The mixing head of a dispensing robot must come off its vertical ram for overhaul and go back in the same place, so that taught paths still hold. Design the piece between them; we need 20 a year. Both neighbours are measured from one common centre, across and up. The ram's front is 90 mm wide, with M6 threads at (±37, ±18) and 5 mm dowels at (±37, 0) that stand out 8 mm. The head's housing is 60 mm wide. Its M5 screws come from the front at (±24, ±13), and it has slip holes for 5 mm dowels at (±24, 0). Head and hoses weigh up to 10 kg, centred about 30 mm in front of the piece. The head should sit close to the ram.

The ram's screws lie outside the 60 mm housing and the head's screws lie inside it. A flat plate can therefore carry both patterns, and the head comes off without disturbing the plate.

I mill it from 6061-T6, 90 x 60 mm and 20 mm thick, and anodise it black. The thickness holds M5 threads 13 mm deep with their drill points and still leaves metal behind. A thicker plate would only push the head further out. The M6 heads are sunk 7 mm so that they lie below the face.

Location comes from pins. Two holes reamed to 5.03 mm slip over the ram's dowels, and two reamed to 5 mm hold pressed dowels for the housing. All four are plugged while the plate is anodised: a coat of 15 µm narrows a hole by about as much, and the slip over a dowel can be as little as 0.02 mm. The head then returns to its place without being set up again.

The load is light: 10 kg at 50 mm from the ram is 5 N m, about 140 N across screw rows 36 mm apart.

The part in CadQuery (millimetres):

```python
"""Head bracket."""

import math
import cadquery as cq

SIDES = (-1, 1)
PITCH = {3: 0.5, 4: 0.7, 5: 0.8, 6: 1, 8: 1.25, 10: 1.5, 12: 1.75, 16: 2}  # ISO 261, coarse
CLEAR = {4: 4.5, 5: 5.5, 6: 6.6, 8: 9, 10: 11, 12: 13}  # ISO 273, medium; M12 is fine
COUNTERBORE = {4: 8, 5: 9.5, 6: 11, 8: 14}
DOWEL_D = 5
DOWEL_SLIP = 5.03
RAM = (90, 45)
HEAD_BRACKET_H = 60
HEAD_BRACKET_D = 20
HEAD_BRACKET_HOLES, HEAD_BRACKET_DOWELS = [(i * 37, j * 18) for i in SIDES for j in SIDES], [(i * 37, 0) for i in SIDES]
HOUSING_HOLES, HOUSING_DOWELS = [(i * 24, j * 13) for i in SIDES for j in SIDES], [(i * 24, 0) for i in SIDES]
POINT = math.tan(math.radians(31))  # depth of a 118 degree drill's point over its radius


def tapped(m, depth):
    """Threads, over a core hole that is three pitches deeper."""
    pitch = PITCH[m]
    core = round((m - pitch) * 10 + 0.01) / 10
    deep = depth + 3 * pitch
    return (
        cq.Workplane("XZ")
        .polyline([
            (0, 0),
            (m / 2, 0),
            (m / 2, -depth),
            (core / 2, -depth),
            (core / 2, -deep),
            (0, -deep - core / 2 * POINT),
        ])
        .close()
        .revolve(360, (0, 0, 0), (0, 1, 0))
        .val()
    )


END_SINK = 7

housing_thread = tapped(5, 13)
housing_threads = (
    cq.Workplane("XY", origin=(0, 0, HEAD_BRACKET_D))
    .pushPoints(HOUSING_HOLES)
    .eachpoint(lambda loc: housing_thread.moved(loc), True)
)

result = (
    cq.Workplane("XY")
    .box(RAM[0], HEAD_BRACKET_H, HEAD_BRACKET_D, centered=(True, True, False))
    .edges("|Z")
    .fillet(4)
    .faces(">Z")
    .workplane(origin=(0, 0, HEAD_BRACKET_D))
    .pushPoints(HEAD_BRACKET_HOLES)
    .cboreHole(CLEAR[6], COUNTERBORE[6], END_SINK)
    .cut(housing_threads)
    .faces(">Z")
    .workplane(origin=(0, 0, HEAD_BRACKET_D))
    .pushPoints(HEAD_BRACKET_DOWELS)
    .hole(DOWEL_SLIP)
    .faces(">Z")
    .workplane(origin=(0, 0, HEAD_BRACKET_D))
    .pushPoints(HOUSING_DOWELS)
    .hole(DOWEL_D)
)
```
